This lid closes the housing of four toggle switches and keeps their live parts in place. Positions are from its centre, heights from the wall's face, negative into the wall. It rests on a ledge at −2.6 in a recess of 41.8 × 55.8 mm, and carries four bush flanges, 12 mm wide, at −1.2. Two 2.2 mm screws pass at (0, ±13.5). At (±14.5, ±13.5), levers swing 12° up and down about +3.1, with tails 6.4 mm across. Under each, two brass cheeks, 5 mm long and 4.45 mm either side of the lever's axis, end at −9.2; their open notches must be closed against knocks. Eight rivet heads at x = ±5.7, y = ±5.1 and ±21.9 top out at −13.6, and wires push them forwards. The bushes must not turn. The mould has no slides; 100,000 are needed yearly.

Everything this lid holds lies straight in front of it or behind it, so one moulding in flame-retardant glass-filled nylon can do it all with ribs along the pull. The plate is 1.4 mm thick, which fills the step from ledge to flanges, and 41.5 × 55.5 mm, for 0.15 mm of play.

Each lever gets a slot 7.4 mm wide. Its length grows from 9.0 to 10.8 mm towards the back, which follows the 12° swing with 0.3 mm to spare. A shroud continues the slot 3 mm behind the plate, between lever and live parts.

From the shrouds, keepers 1.1 mm thick reach down to the cheeks and close their notches. Eight posts, 2.4 mm across at the root and 11 mm long, bear on the rivet heads. On the front, a 0.9 mm high rib stands 0.15 mm from one flat of each flange, so that the bush can't turn.

The part in FreeCAD (millimetres):

```python
"""Lid."""

from math import copysign, cos, radians, sin, sqrt, tan
import FreeCAD as App
import Part
from FreeCAD import Vector

DRAFT = 0.75
PLAY = 0.15
CLEAR = 0.3
PITCH_X = 29
PITCH_Y = 27
SCREW_DISH = (6, 6, 1.2)  # dish round each screw in the metal plate in front of the lid: its flat's width and length, and its depth
SCREW_HOLE = 2.6
BUSH_BORE = 7.4
FLANGE_W, FLANGE_L, FLANGE_R, FLANGE_T = 12, 13, 2, SCREW_DISH[2]
PIVOT_Z = 3.1
TILT = 12
TAIL_D = 6.4
STRIP_T = 0.91  # brass strip
ROCK = 13
ARM = 9
HORN_H = 1.55
KNIFE_R = 0.25
CONTACT_Y = 8.4
LINK_L = 8.8
LINK_W = 5
TIP_H = 1
TIP_DOME = 8
SPIGOT_D = 2.5
SPIGOT_L = 3.1
SPIGOT_HEAD = 3.7
BASE_W = 44
BASE_L = 58
BASE_R = 3
FLOOR_Z = -15.5
RIM_T = 1.1
RIB_T = 1.2
LID_T, GUIDE_W, GUIDE_L, GUIDE_H, POST_D = 1.4, 10.9, 15, 3, 2.4
KEEPER_PITCH, KEEPER_T = 9.4, 1.1
LID_Z = -FLANGE_T
LEDGE_Z = LID_Z - LID_T
LINK_Z = FLOOR_Z + STRIP_T
DOME_UP = TIP_DOME - TIP_H + KNIFE_R
DOME_Y = ARM * cos(radians(ROCK)) + DOME_UP * sin(radians(ROCK))
DOME_Z = DOME_UP * cos(radians(ROCK)) - ARM * sin(radians(ROCK))
ROCK_Z = LINK_Z + TIP_H - TIP_DOME + sqrt((2 * TIP_DOME) ** 2 - (DOME_Y - CONTACT_Y) ** 2) - DOME_Z
GANGS = [(x * PITCH_X / 2, y * PITCH_Y / 2) for y in (1, -1) for x in (-1, 1)]
CONTACTS = [(x, y + dy) for x, y in GANGS for dy in (CONTACT_Y, -CONTACT_Y)]
OUTPUTS = [(x - copysign(LINK_L, x), y) for x, y in CONTACTS]
SCREWS = [(0, y * PITCH_Y / 2) for y in (1, -1)]


def slope(height, angle=DRAFT):
    return height * tan(radians(angle))


def head_height(grip):
    """Of a terminal's spigot, once it is riveted over so much metal."""
    return (SPIGOT_L - grip) * (SPIGOT_D / SPIGOT_HEAD) ** 2


def stop_radius(z):
    """Of the cone in the bush that stops the lever's tail."""
    return TAIL_D / 2 / cos(radians(TILT)) + slope(PIVOT_Z - z, TILT)


def rectangle(width, length, z):
    x, y = width / 2, length / 2
    return Part.makePolygon(
        [Vector(x, y, z), Vector(-x, y, z), Vector(-x, -y, z), Vector(x, -y, z), Vector(x, y, z)]
    )


def rounded_rectangle(width, length, radius, z):
    x, y = width / 2 - radius, length / 2 - radius
    arcs = [
        Part.makeCircle(radius, Vector(cx, cy, z), Vector(0, 0, 1), 90 * i, 90 * (i + 1))
        for i, (cx, cy) in enumerate([(x, y), (-x, y), (-x, -y), (x, -y)])
    ]
    edges = []
    for arc, following in zip(arcs, arcs[1:] + arcs[:1]):
        start = arc.valueAt(arc.LastParameter)
        end = following.valueAt(following.FirstParameter)
        edges += [arc, Part.makeLine(start, end)]
    return Part.Wire(edges)


def drafted_block(width, length, z, height):
    """Narrows from z to its far end, which is below if the height is negative."""
    inward = 2 * slope(abs(height))
    ends = [rectangle(width, length, z), rectangle(width - inward, length - inward, z + height)]
    return Part.makeLoft(ends, True, True)


def copies(shape, points):
    return [shape.translated(Vector(x, y, 0)) for x, y in points]


inset = RIM_T + PLAY
outline = rounded_rectangle(BASE_W - 2 * inset, BASE_L - 2 * inset, BASE_R - inset, LEDGE_Z)
lid = Part.Face(outline).extrude(Vector(0, 0, LID_T))

# keys for the flats of the bushes
key_x = (FLANGE_W + RIB_T) / 2 + PLAY
key = drafted_block(RIB_T, FLANGE_L - 2 * FLANGE_R, LID_Z, FLANGE_T - CLEAR)
keys = copies(key, [(x - copysign(key_x, x), y) for x, y in GANGS])
lid = lid.multiFuse(keys)

# shrouds round the levers
inward = slope(GUIDE_H)
shroud = Part.makeLoft(
    [
        rounded_rectangle(GUIDE_W, GUIDE_L, RIB_T, LEDGE_Z),
        rounded_rectangle(
            GUIDE_W - 2 * inward, GUIDE_L - 2 * inward, RIB_T - inward, LEDGE_Z - GUIDE_H
        ),
    ],
    True,
    True,
)
lid = lid.multiFuse(copies(shroud, GANGS))

# keepers that bear on the ends of the brass cheeks and close their notches
keeper = drafted_block(
    KEEPER_T, LINK_W, LEDGE_Z - GUIDE_H, ROCK_Z + HORN_H - LEDGE_Z + GUIDE_H
)
keepers = copies(keeper, [(x + side * KEEPER_PITCH / 2, y) for x, y in GANGS for side in (-1, 1)])
lid = lid.multiFuse(keepers)

# posts that bear on the outgoing terminals, against the push of the wires
post_h = LEDGE_Z - LINK_Z - head_height(STRIP_T)
post = Part.makeCone(
    POST_D / 2, POST_D / 2 - slope(post_h), post_h, Vector(0, 0, LEDGE_Z), Vector(0, 0, -1)
)
lid = lid.multiFuse(copies(post, OUTPUTS))

# slots in which the levers swing
slot_z = LEDGE_Z - GUIDE_H
slot = Part.makeLoft(
    [
        rectangle(BUSH_BORE, 2 * (stop_radius(LID_Z) + CLEAR), LID_Z),
        rectangle(
            BUSH_BORE + 2 * slope(LID_Z - slot_z), 2 * (stop_radius(slot_z) + CLEAR), slot_z
        ),
    ],
    True,
)
lid = lid.cut(copies(slot, GANGS))
screw_hole = Part.makeCylinder(SCREW_HOLE / 2, -LEDGE_Z + 1, Vector(0, 0, LEDGE_Z - 1))
lid = lid.cut(copies(screw_hole, SCREWS))

result = lid
Part.show(result)
```
